Holds down one drive battery of an unmanned boat, at sea and on a trailer that bumps with 3 g.

- Battery: 430 long, 200 wide, 215 mm high, 25 kg.
- Foam pads, squeezed to 2 mm, lie between battery and strap: on both ends, and on top 182 mm either side of the middle.
- It is screwed down by two M8 screws on the battery's long middle line, 245 mm either side of the middle, level with the battery's underside.
- Terminals stand on top, and a data socket on one end; keep within 50 mm of the middle line.
- The battery must come out upward with common tools.
- Damp, salty air. Two per boat, 40 a year.

I bend a hat from a strip of 5052 aluminium, 40 mm wide and 4 mm thick. It goes lengthwise over the battery, between the terminals, and two screws free it.

The thickness follows from the bump. At 3 g the battery pushes up with 25 × 9.81 × 3 = 736 N, half at each top pad. A pad lies 37 mm in from the middle of the strap's leg, so the top sees at most 368 N × 37 mm = 13.6 N·m. The section modulus is 40 × 4² / 6 = 107 mm³, which gives 128 MPa. This alloy yields near 190 MPa. A 2 mm strip would see four times as much and fold.

Inside, the hat is 434 mm long and 217 mm high: the battery and its squeezed pads. The bends have 5 mm inner radii, gentle enough for this sheet. The feet end 16 mm past the middles of the 9 mm holes.

The model, in CadQuery:

```python
"""Battery strap."""

import cadquery as cq

PACK = (430, 200, 215)
STRAP_T = 4
STRAP_W = 40
STRAP_FOOT = 30
PAD_GAP = 2


def corners(*places):
    """Picks the edges at these (x, z) places, on both ends of the strap."""
    return lambda e: (round(abs(e.Center().x), 3), round(e.Center().z, 3)) in places


def strap_feet(pack):
    return [(end * (pack[0] / 2 + STRAP_FOOT), 0) for end in (-1, 1)]


pack = PACK
hole = 9
t = STRAP_T
radius = 5

half, top, end = pack[0] / 2 + PAD_GAP, pack[2] + PAD_GAP, pack[0] / 2 + STRAP_FOOT + 16
hat = [(half, top), (half, 0), (end, 0), (end, t), (half + t, t), (half + t, top + t)]
strap = (
    cq.Workplane("XZ")
    .polyline(hat + [(-x, z) for x, z in hat[::-1]])
    .close()
    .extrude(STRAP_W / 2, both=True)
)
strap = strap.edges("|Y").filter(corners((half, top), (half + t, t))).fillet(radius)
strap = strap.edges("|Y").filter(corners((half, 0), (half + t, top + t))).fillet(radius + t)
strap = strap.cut(cq.Workplane("XY").pushPoints(strap_feet(pack)).circle(hole / 2).extrude(t))

result = strap
```
